A tension spring opens the handles of a cable cutter. One end of it needs a fixed point inside the head, and the head's cover needs a support and a fixing at the same spot. One part is to do both.

- Back wall: 5.8 mm thick, with a 6.5 mm hole. The part must stay put in it during assembly.
- Cover: its inner face is 7.2 mm from the wall, it is 3 mm thick and has a 4.3 mm hole. A standard M4 nut, 3.2 mm high, goes on top.
- Spring: 0.8 mm wire, pulling sideways with up to 21 N midway between wall and cover. Its hook must not wander along the part.
- A toothed rim of 57.6 mm radius turns past; the hole's centre is 62.6 mm from the rim's centre.
- 20,000 a year, used outdoors.

One stepped post serves as spacer, stud and hook. It is cold headed from 23MnB4 bolt steel with a rolled M4 thread, and zinc plated for outdoor use.

The foot is 6.53 mm for a light press in the 6.5 mm hole, and a domed 9 mm head stops it against the back of the wall. Between wall and cover the body is 6.4 mm thick and 7.2 mm long, so its shoulder sets the gap and the nut clamps the cover on it. At that size it clears the turning rim by 1.8 mm. The thread ends 0.8 mm above the nut.

The spring's hook lies in a neck 4.2 mm in diameter and 1.4 mm wide, halfway up. The neck is turned after heading, because a header can't form a groove between two larger diameters.

The model, in OpenSCAD:

```openscad
// Spring anchor.

$fn = 96;

WALL_T = 5.8;  // the back wall as ground, and the room between it and the cover
GAP = 7.2;
MID = GAP / 2;
SCREW_D = 4;
SCREW_L = 20;
ANCHOR_FOOT = 6.53;
ANCHOR_D = 6.4;
ANCHOR_HEAD = [9, 1.8];
ANCHOR_NECK = 4.2;
NECK_W = 1.4;
ANCHOR_TIP = SCREW_L - WALL_T;

foot = ANCHOR_FOOT / 2;
body = ANCHOR_D / 2;
r = SCREW_D / 2;
neck = ANCHOR_NECK / 2;

// the domed head: its sphere, and the angle that the arc spans
head = ANCHOR_HEAD[0] / 2;
head_h = ANCHOR_HEAD[1];
dome_r = (head^2 + head_h^2) / (2 * head_h);
dome_angle = asin(head / dome_r);
head_bottom = -WALL_T - head_h;
dome_steps = 24;

dome = [
    for (i = [0 : dome_steps])
        let (a = dome_angle * i / dome_steps)
        [dome_r * sin(a), head_bottom + dome_r * (1 - cos(a))]
];

rotate_extrude()
    polygon(concat(dome, [
        [foot, -WALL_T],
        [foot, -0.3],
        [body, 0],
        // the neck that holds the spring
        [body, MID - NECK_W / 2],
        [neck, MID - NECK_W / 2],
        [neck, MID + NECK_W / 2],
        [body, MID + NECK_W / 2],
        [body, GAP],
        // the screw
        [r, GAP],
        [r, ANCHOR_TIP - 0.4],
        [r - 0.4, ANCHOR_TIP],
        [0, ANCHOR_TIP]
    ]));
```
